- The adjuster of a pair of dividers: turned by finger and thumb for fine setting, slid along the screw for large changes.
- Screw: M3 × 0.5.
- A sleeve pushes on the nut with 3.5 to 5.3 N. When the user squeezes the legs, the push vanishes and the nut must free itself from the thread.
- Datum: the sleeve's far face, z toward the nut. Its bore is 3.2 mm to z = 0.7, then a cone 20° from the axis to 4.4 mm at z = 2.3, a chamber widening to 4.7 mm, and a lip of 4.3 mm bore from z = 6.8 to its end at z = 12.
- Once freed, the nut should push the sleeve about 1 mm off and keep it in tow.
- Users may force it with 0.1 N·m.
- Oily fingers, chips.
- 10,000 a year.

One piece can be both nut and spring if its stem is slit. Two crossed 1.2 mm slits make four jaws about 10.8 mm long, set open 0.35 mm at the nose. The sleeve's cone shuts them.

- **Thread:** only the first 2.5 mm, five turns, where the jaws lift most. Behind it the bore is 3.2 mm. At the thread's inner end I estimate 0.24 mm of lift. After the usual 2.5 mm tapping drill an average thread needs 0.22 and a tight one about 0.25, which would still drag. So the tap hole is 2.6 mm: a tight thread then needs about 0.20. The release must still be tested.
- **Barbs:** 4.25 mm across, they pass the 4.3 mm lip when shut and catch it when open.
- **Jaws:** 0.33 mm thick behind the barbs, so that they flex, and thickening to 0.48 mm at the roots, where they bend most.
- **Head:** 10 × 3.5 mm, knurled and unbroken. The sleeve seats on it, which spares the jaws when the nut is forced, though they remain close to yield.

Hard-drawn brass C260 springs back well. It is tapped while still solid, then turned and slit.

The part in CadQuery (millimetres):

```python
"""Split nut. With its jaws shut."""

from math import radians, tan
import cadquery as cq

TAP_DRILL = 2.6                     # for M3 x 0.5; after the usual 2.5 a tight thread would drag with the jaws open
CLEAR_D = 3.2
SLEEVE_L = 12
HEAD_AT = SLEEVE_L                  # as the jaws shut the sleeve seats on the head, so a forced nut can't wedge them
HEAD_D, HEAD_T, EDGE = 10, 3.5, 0.3
CONE_AT = 0.7
CONE_ANGLE = 20
NOSE_D, KNEE_D, NOSE_L = 3.4, 3.7, 2.5  # the noses' cone, and the length of their thread
BARB_D, BARB_L = 4.25, 4.6          # each jaw rises to a barb; shut, the barbs pass the lip, and open they catch it
STEM_D, LAND_L, ROOT_D = 3.85, 1.5, 4.15  # behind the barbs a land, one blade wide; from it the jaws thicken to their roots
SLIT_W, SLIT_END = 1.2, HEAD_AT - 0.2
CONE_SLOPE = tan(radians(CONE_ANGLE))
NOSE_AT = CONE_AT + (NOSE_D - CLEAR_D) / 2 / CONE_SLOPE
NOSE_CONE = (KNEE_D - NOSE_D) / 2 / CONE_SLOPE
UP = (True, True, False)

head = (
    cq.Workplane("XY", origin=(0, 0, HEAD_AT))
    .circle(HEAD_D / 2).extrude(HEAD_T)  # knurled
    .edges("%CIRCLE").chamfer(EDGE)
)
jaws = (
    cq.Workplane("XZ")
    .polyline([(0, NOSE_AT), (NOSE_D / 2, NOSE_AT), (KNEE_D / 2, NOSE_AT + NOSE_CONE), (BARB_D / 2, NOSE_AT + BARB_L),
               (STEM_D / 2, NOSE_AT + BARB_L), (STEM_D / 2, NOSE_AT + BARB_L + LAND_L), (ROOT_D / 2, HEAD_AT),
               (0, HEAD_AT)])
    .close()
    .revolve(360, (0, 0, 0), (0, 1, 0))
)
nut = (
    head.union(jaws)
    .faces(">Z").workplane(origin=(0, 0, HEAD_AT + HEAD_T))
    .cboreHole(TAP_DRILL, CLEAR_D, HEAD_AT + HEAD_T - NOSE_AT - NOSE_L)
    .cut(cq.Workplane("XY").box(HEAD_D, SLIT_W, SLIT_END, centered=UP))
    .cut(cq.Workplane("XY").box(SLIT_W, HEAD_D, SLIT_END, centered=UP))
)

result = nut
```
